Needed: the piece that carries the drive motor of a model helicopter, 2,000 a year.

It sits between two side plates 34 mm apart. Each plate has two holes for M2 screws, 61 and 29 mm ahead of the main shaft's axis, all at one height. The motor stands above with its shaft down. It is 29 mm across, with two M3 holes 19 mm apart across the frame, and its shaft reaches 17 mm below its face.

A pinion 9.5 mm over its teeth meshes with the main gear at a nominal centre distance of 44.05 mm. The fitter must be able to set the backlash. To remove the motor, the pinion moves 1.4 mm away from the gear and then lifts out with it.

The gear's mid-plane is 10.5 mm below the screw holes and its top face 7.5 mm below them. A pulley of 23 mm radius turns on the main shaft at the same height as this part. Tooth force reaches 71 N, and the motor runs hot.

Backlash depends on this piece staying put under 71 N and a hot motor. I therefore mill it from 5 mm 6061-T6, which is stiff and carries heat to the plates, then tumble and black-anodise it.

It fills the 34 mm between the plates and runs from 64 to 26 mm ahead of the shaft, which leaves 3 mm to the pulley. Between the screw ends it is waisted to 27 mm.

Three slots run fore and aft, each with 2 mm of travel. The two outer ones are 3.2 mm wide for the motor's M3 screws, so the mesh can be set by 1 mm either way. The middle one is 10.5 mm wide and 12.5 mm long. The 9.5 mm pinion passes through it with 1.5 mm to spare at each end, enough for the 1.4 mm step out of mesh.

Each side has two M2 threads 5.5 mm deep, with 1.5 mm of metal above and below.

The model, in FreeCAD:

```python
"""Motor mount. Its slots set the mesh of the pinion.
The origin is on the motor's nominal axis, 44.05 mm ahead of the main shaft's, at the height of the side screws; +Y points to the main shaft and +Z up to the motor."""

import FreeCAD as App
import Part
from FreeCAD import Vector
from math import cos, radians, tan

PITCH = {1.6: 0.35, 2: 0.4, 2.5: 0.45, 3: 0.5, 4: 0.7}  # ISO 261 coarse
HALF = 17
MOUNT_T = 5
MOUNT_SCREWS = (-61, -29)
MOUNT_END = 3
MODULE = 0.6
HELIX = 10
GEAR_TEETH = 131
PINION_TEETH = 13
PINION_SHIFT = 0.3
GEAR_R, PINION_R = (MODULE * n / cos(radians(HELIX)) / 2 for n in (GEAR_TEETH, PINION_TEETH))
MOTOR_Y = -(GEAR_R + PINION_R + PINION_SHIFT * MODULE)
MOTOR_HOLES = 19
MOUNT_TAPS = [((s * HALF, y - MOTOR_Y, 0), (-s, 0, 0), 2, 5.5, False) for s in (1, -1) for y in MOUNT_SCREWS]


def plate(corners, thickness):
    """A plate centred on z = 0 through corners (x, y, radius)."""
    points = [Vector(x, y, -thickness / 2) for x, y, radius in corners]
    shape = Part.Face(Part.makePolygon(points + points[:1])).extrude(Vector(0, 0, thickness))
    for x, y, radius in corners:
        corner = Vector(x, y, 0)
        edge = min(shape.Edges, key=lambda e: e.CenterOfMass.distanceToPoint(corner))
        shape = shape.makeFillet(radius, [edge])
    return shape


def slot(x, separation, d):
    """A cutter for a slot along Y, through the whole plate."""
    r, y, z = d / 2, separation / 2, -MOUNT_T / 2 - 1
    a, b = Vector(x + r, -y, z), Vector(x + r, y, z)
    c, e = Vector(x - r, y, z), Vector(x - r, -y, z)
    wire = Part.Wire([
        Part.LineSegment(a, b).toShape(),
        Part.Arc(b, Vector(x, y + r, z), c).toShape(),
        Part.LineSegment(c, e).toShape(),
        Part.Arc(e, Vector(x, -y - r, z), a).toShape(),
    ])
    return Part.Face(wire).extrude(Vector(0, 0, MOUNT_T + 2))


def bore(shape, start, along, d, length):
    return shape.cut(Part.makeCylinder(d / 2, length, start, along))


def drilled(shape, start, along, d, depth):
    """A blind hole that ends in the point of a 118 degree drill."""
    shape = bore(shape, start, along, d, depth)
    return shape.cut(Part.makeCone(d / 2, 0, drill_point(d), start + along * depth, along))


def drill_point(d):
    return d / 2 / tan(radians(59))


def core_depth(size, depth):
    return depth + 2 * PITCH[size]


def tap(shape, holes):
    """Tapped holes (mouth, direction, size, depth of thread, through)."""
    for start, along, size, depth, through in holes:
        start, along = Vector(*start), Vector(*along)
        shape = bore(shape, start - along * 0.1, along, size, depth + 0.1)
        if not through:
            shape = drilled(shape, start, along, size - PITCH[size], core_depth(size, depth))
    return shape


tapped = True

front, rear = MOUNT_SCREWS[0] - MOUNT_END - MOTOR_Y, MOUNT_SCREWS[1] + MOUNT_END - MOTOR_Y
waist = [(HALF, front, 1), (HALF, front + 6, 1), (HALF - 3.5, front + 9, 2), (HALF - 3.5, rear - 9, 2), (HALF, rear - 6, 1), (HALF, rear, 1)]
mount = plate(waist + [(-x, y, r) for x, y, r in reversed(waist)], MOUNT_T)
mount = mount.cut(slot(0, 2, 10.5))
for x in (MOTOR_HOLES / 2, -MOTOR_HOLES / 2):
    mount = mount.cut(slot(x, 2, 3.2))
mount = tap(mount, MOUNT_TAPS if tapped else [])

result = mount
Part.show(result)
```
